Two large bearings carry the drum of a track drive on a fixed spindle. Something has to clamp their inner rings against a shoulder, and stay tight for the life of the drive.

- Datum: the outer face of the outer bearing.
- The spindle has an M148 × 1.5 thread and ends 11 mm beyond that face. Gears and washers pass just above it.
- The bearing's inner ring is 150 mm inside and 162.8 mm outside. Its outer ring starts at 163.4 mm and turns.
- The drum turns round this place with a 184 mm bore. From 12 mm beyond the datum its ring gear narrows it to 173.2 mm, and the nut and its spanner must pass through there.
- Axial load from the drum: about 10 kN in a hard turn, in both directions, with shocks.
- It runs in gear oil, is tightened from outside with a tubular pin spanner that reaches in round the gear posts on the spindle's end, and must come off for repair.
- 600 a year.

With 11 mm of spindle and no room above it, I choose a flat nut, 10 mm thick and 170 mm across. That leaves 7 mm to the turning drum, and 1.6 mm a side as the nut passes through the ring gear. It is turned from C45 tube, since most of a solid blank would be bored away.

The nut's own contact with the bearing is a raised ring, 160 mm across and 1 mm high. The rest stands 1 mm clear, so the nut can't rub on the outer ring.

A tab washer would take up thread length. Instead, four M5 set screws go right through the nut on a 159 mm circle. They press on the inner ring, which is backed by the clamped stack, and so jam the nut's thread. They can be loosened again for repair.

Four half-round notches, 10 mm wide, take the spanner. They lie midway between the screws.

The part in CadQuery (millimetres):

```python
"""Ring nut. z points outward along the spindle; the datum, the outer bearing's outer face, is at z = 30."""

import cadquery as cq

LEAD_IN = 0.5
M5 = (5, 0.8)

MAIN_BEARING = (150, 190, 20)
MAIN_BEARING_Z = -13
MAIN_CLIP_T = 3
MAIN_SPACER_D = 160
MAIN_CLIP_Z = MAIN_BEARING_Z + MAIN_BEARING[2]
OUTER_BEARING_Z = MAIN_CLIP_Z + MAIN_CLIP_T
RING_NUT_Z = OUTER_BEARING_Z + MAIN_BEARING[2]
RING_NUT_THREAD, RING_NUT_D, RING_NUT_T, RING_NUT_SLOT, RING_NUT_SLOTS = (148, 1.5), 170, 10, 10, 4
NUT_LOCKS = 4
NUT_LOCK_PCD = 159

inner, outer = RING_NUT_THREAD[0] / 2, RING_NUT_D / 2
top = RING_NUT_Z + RING_NUT_T

# The (radius, z) corners of the turned outline. Threads are plain, at the major diameter.
RING_NUT = [
    (MAIN_SPACER_D / 2, RING_NUT_Z),
    (MAIN_SPACER_D / 2, RING_NUT_Z + 1),
    (outer - LEAD_IN, RING_NUT_Z + 1),
    (outer, RING_NUT_Z + 1 + LEAD_IN),
    (outer, top - LEAD_IN),
    (outer - LEAD_IN, top),
    (inner + LEAD_IN, top),
    (inner, top - LEAD_IN),
    (inner, RING_NUT_Z + LEAD_IN),
    (inner + LEAD_IN, RING_NUT_Z),
]

nut = cq.Workplane("XZ").polyline(RING_NUT).close().revolve(360, (0, 0, 0), (0, 1, 0))

# Notches for the spanner
nut = (
    nut.copyWorkplane(cq.Workplane("XY", origin=(0, 0, top)))
    .polarArray(RING_NUT_D / 2, 0, 360, RING_NUT_SLOTS)
    .circle(RING_NUT_SLOT / 2)
    .cutThruAll()
)

# Tapped holes for the locking screws, right through the nut
nut = (
    nut.copyWorkplane(cq.Workplane("XY", origin=(0, 0, top)))
    .polarArray(NUT_LOCK_PCD / 2, 45, 360, NUT_LOCKS)
    .cskHole(M5[0], M5[0] + 2 * LEAD_IN, 90)
)

result = nut
```
